- This piece closes a stapler's magazine over the staples, seats its return spring and guides the driver's rear face.
- Datum: rear hinge axis, x forward, z up.
- Magazine: 13 mm wide inside, side walls at least up to z 5.5.
- Staple crowns: top at z −2.15. They load from the rear, under a 4 mm hinge pin at the datum.
- Front plate: at x 155. The driver, a blade 0.45 mm thick and 12.6 mm wide, slides down behind it. It leans back 4° at the top of its stroke and 1° at the bottom.
- Return spring: 8.7 mm outside, 0.9 mm wire, standing at x 143.5 and pressing with 14 to 26 N.
- Jig pins for welding: 3 mm at x 50, 4 mm at x 130.
- Permanent, indoors, 100,000 a year.

One strip of 0.6 mm DC01 can do all three jobs, cut and folded in a progressive die. It is a channel 13 mm wide whose sides stand against the magazine's walls up to z 5.5. They give the spot-welding electrodes room. Lid and magazine are blackened together.

The underside lies at z −1.7, 0.45 mm above the crowns, so the strip slides freely but cannot lift off.

At the front a 9 mm wide tongue turns up and leaves 0.55 mm to the front plate, just enough for the blade. It leans back 8°, more than the blade's 4°, so the blade never rides on its upper edge.

The spring needs locating, and I avoid a separate seat. Two tabs, 2.4 mm wide, are cut from within its bore and bent up, 6 mm over both. They fit the 6.9 mm bore, and the coil rests on the metal around them. Two holes take the jig pins.

The part in CadQuery (millimetres):

```python
"""Lid."""

from math import cos, radians, sin, tan
import cadquery as cq

PLAY = 0.2
MAG_T = 1
MAG_W = 15
MAG_TOP = 5.5
CHUTE_X = 155
GUIDE_GAP = 0.55
LID_T, LID_R, LID_Z, LID_REAR, LID_FRONT, TAB_R = 0.6, 0.6, -1.7, 18, 151, 0.3
GUIDE_W, GUIDE_H, GUIDE_LEAN = 9, 4, 8  # the lid's end is turned up behind the driver
PEG_X, PEG_SPAN, PEG_W, PEG_H = 143.5, 6, 2.4, 3  # two tabs, cut from within the return spring's bore
JIG_HOLES = [(50, 3), (130, 4)]  # (x, diameter): magazine, rail and lid fit the welding jig one way only


def slope(angle):
    return tan(radians(angle))


def strip(start, bend, height, width, lean=0, corner=1):
    """A strip along x that is bent upwards and leans back; the corners of its upper end are rounded."""
    half = LID_T / 2
    miter = half * slope(45 + lean / 2)
    tip_x, tip_z = bend - height * slope(lean), z + height
    dx, dz = half * cos(radians(lean)), half * sin(radians(lean))
    outline = [
        (start, z - half),
        (bend + miter, z - half),
        (tip_x + dx, tip_z + dz),
        (tip_x - dx, tip_z - dz),
        (bend - miter, z + half),
        (start, z + half),
    ]
    body = cq.Workplane("XZ").polyline(outline).close().extrude(width / 2, both=True)
    for side in (-1, 1):
        body = body.edges(cq.NearestToPointSelector((tip_x, side * width / 2, tip_z))).fillet(corner)
    body = body.edges(cq.NearestToPointSelector((bend - miter, 0, z + half))).fillet(TAB_R)
    return body.edges(cq.NearestToPointSelector((bend + miter, 0, z - half))).fillet(TAB_R + LID_T)


def block(width, bottom, radius):
    """A block along the lid, up to the magazine's top, with rounded lower edges."""
    return (
        cq.Workplane("XY", origin=(LID_REAR, 0, bottom))
        .box(LID_FRONT - LID_REAR, width, MAG_TOP - bottom, centered=(False, True, False))
        .edges("|X and <Z")
        .fillet(radius)
    )


z, root, peg = LID_Z + LID_T / 2, (PEG_SPAN + PLAY) / 2 + TAB_R, (PEG_SPAN - LID_T) / 2
guide = CHUTE_X - GUIDE_GAP - TAB_R - LID_T + (TAB_R + LID_T / 2) * slope(45 + GUIDE_LEAN / 2)
width = MAG_W - 2 * MAG_T

part = block(width, LID_Z, LID_R + LID_T).cut(block(width - 2 * LID_T, LID_Z + LID_T, LID_R))
part = part.union(strip(LID_FRONT, guide, GUIDE_H, GUIDE_W, lean=GUIDE_LEAN))
part = part.cut(cq.Workplane("XY", origin=(PEG_X, 0, z)).box(2 * root, PEG_W + 2 * LID_T, LID_T))

tab = strip(-root, -peg, PEG_H - LID_T / 2, PEG_W, corner=0.5)
for angle in (0, 180):
    part = part.union(tab.rotate((0, 0, 0), (0, 0, 1), angle).translate((PEG_X, 0, 0)))

for x, diameter in JIG_HOLES:
    part = part.cut(cq.Workplane("XY", origin=(x, 0, LID_Z)).circle(diameter / 2).extrude(LID_T))

result = part
```
